Design the removable back of a laboratory centrifuge. x runs from the centre to the user's left, z up from the bench, and depth forward from the shell's rear face, on which the panel lies.

M4 nuts wait in the shell at (0, 230), (±150.5, 230), (±168.5, 211) and (±168.5, 52). Hinge screws with 10 mm washers at x ±111.25 and ±129.75, z 234.5, must stay reachable with the panel on.

A plate behind the panel carries the mains parts: inlet body 19.6 × 27.1 at (90.5, 57), its M3 screws 20 above and below; breaker 21.3 wide and 45 high over its catches at (119.5, 56.5); 3 mm rivets at x 66.5 and 143.5, z 53 and 77.5; a drip lip 58 wide coming out at z 88.

The base's top is at z 22. A conductive foam strip 8.4 high lies on it, 4 to 11 deep, and wants 25 to 35% squeeze. Pads 32 across at x ±147.5 start 7 deep. A power board at z 34, x −112 to 73, needs air. 3,000 a year.

The panel closes the back, presses on the foam that screens the gap to the base, and lets air to the board. Its protective earth comes through the riveted plate behind it, which has an earth wire. It carries little load, so 1.5 mm aluminium 5052 is enough. It is laser-cut with one bend.

The foot is folded inward with its underside at z 28. That leaves 6 mm for the 8.4 mm foam, a squeeze of 29%. Two notches in the foot clear the pads by 0.5 mm.

The top edge dips to z 226.5 round each hinge, 3 mm below the washers, so the lid can be set without taking the panel off. Six slots of 85 × 5 mm at 10 mm pitch sit just above the board's level, on the side away from the mains parts. They are too narrow for a finger.

The breaker's opening is 46 mm high, so its catches pass and grip the plate behind. A 60 × 4 mm slot lets the drip lip through.

The model, in CadQuery:

```python
"""Rear panel. y runs forward, and the shell's rear face, where depth starts, is at y = -180."""

import cadquery as cq

SIDES = (-1, 1)
CLEAR = {3: 3.4, 4: 4.5, 5: 5.5, 6: 6.6}


def mirrored(points):
    return [(s * x, y) for x, y in points for s in SIDES]


FOOT_H = 17
BASE_T = 5
FLOOR = FOOT_H + BASE_T
PAD_D, PAD_H = 32, 10
FEET = mirrored([(147.5, -157), (147.5, 182)])
SHEET, BEND_R = 1.5, 1.5
REAR = -180
HEM = FLOOR + PAD_H
PANEL_W, PANEL_TOP, PANEL_LOW, PANEL_FOOT_W, PANEL_FOOT_L = 351, 236.5, 28, 316, 12.5
PANEL_SCREWS = [(0, 230), *mirrored([(150.5, 230), (168.5, 211), (168.5, 52)])]
SCALLOP_W, SCALLOP_Z = 35, 226.5
VENT_L, VENT_W, VENT_PITCH, VENT_COUNT, VENT_AT = 85, 5, 10, 6, (-95, 68.5)
INLET_AT = (90.5, 57)
INLET_CUT = (20, 27.5)
INLET_PITCH = 40
BREAKER_AT = (119.5, 56.5)
BREAKER_CUT = (21.5, 44)
HOOD_X = 105
HOOD_W = 58
HOOD_Z = 88.5
RIVETS = [(HOOD_X + s * 38.5, z) for s in SIDES for z in (53, 77.5)]
OUTSIDE = REAR - SHEET
HINGE_X = 120.5

BACK = cq.Workplane("XZ", origin=(0, REAR, 0))  # seen from behind; extrudes toward -y

half, foot = PANEL_W / 2, PANEL_FOOT_W / 2
a, b = HINGE_X + SCALLOP_W / 2, HINGE_X - SCALLOP_W / 2

right = [
    (foot, HEM + 0.5), (half - 4, HEM + 0.5), (half, HEM + 4), (half, PANEL_TOP),
    (a + 1, PANEL_TOP), (a - 1, SCALLOP_Z), (b + 1, SCALLOP_Z), (b - 1, PANEL_TOP),
]
left = [(-x, z) for x, z in reversed(right)]
plate = BACK.polyline(right + left).close().extrude(SHEET)
plate = (
    plate.edges("|Y")
    .filter(lambda e: e.Center().z > SCALLOP_Z - 1 and abs(e.Center().x) < half - 1)
    .fillet(4)
)
plate = plate.edges("|Y").edges(">Z").edges("<X or >X").fillet(5)

# The bent foot
flange = (
    cq.Workplane("YZ")
    .polyline([
        (OUTSIDE, HEM + 0.5),
        (OUTSIDE, PANEL_LOW),
        (OUTSIDE + PANEL_FOOT_L, PANEL_LOW),
        (OUTSIDE + PANEL_FOOT_L, PANEL_LOW + SHEET),
        (REAR, PANEL_LOW + SHEET),
        (REAR, HEM + 0.5),
    ])
    .close()
    .extrude(foot, both=True)
    .edges("|X and <Y and <Z")
    .fillet(BEND_R + SHEET)
    .edges(cq.selectors.NearestToPointSelector((0, REAR, PANEL_LOW + SHEET)))
    .fillet(BEND_R)
)

# room for the pads
pads = (
    cq.Workplane("XY", origin=(0, OUTSIDE + 8, PANEL_LOW))
    .pushPoints([(x, 0) for x, _ in FEET[:2]])
    .box(PAD_D + 4, PANEL_FOOT_L, SHEET, centered=(True, False, False))
)

inlet = BACK.center(*INLET_AT).rect(*INLET_CUT).extrude(SHEET).edges("|Y").fillet(2)
inlet_screws = [(INLET_AT[0], INLET_AT[1] + s * INLET_PITCH / 2) for s in SIDES]
vents = (
    BACK.center(*VENT_AT)
    .rarray(1, VENT_PITCH, 1, VENT_COUNT)
    .slot2D(VENT_L, VENT_W)
    .extrude(SHEET)
)

result = (
    plate.union(flange)
    .cut(pads)
    .cut(inlet)
    .cut(vents)
    .copyWorkplane(BACK)
    .pushPoints(inlet_screws)
    .circle(CLEAR[3] / 2)
    .cutBlind(SHEET)
    .pushPoints([BREAKER_AT])
    .rect(BREAKER_CUT[0], BREAKER_CUT[1] + 2)
    .cutBlind(SHEET)
    .pushPoints(RIVETS)
    .circle(1.55)
    .cutBlind(SHEET)
    .pushPoints(PANEL_SCREWS)
    .circle(CLEAR[4] / 2)
    .cutBlind(SHEET)
    .pushPoints([(HOOD_X, HOOD_Z - 1.2)])
    .rect(HOOD_W + 2, 4)
    .cutBlind(SHEET)
)
```
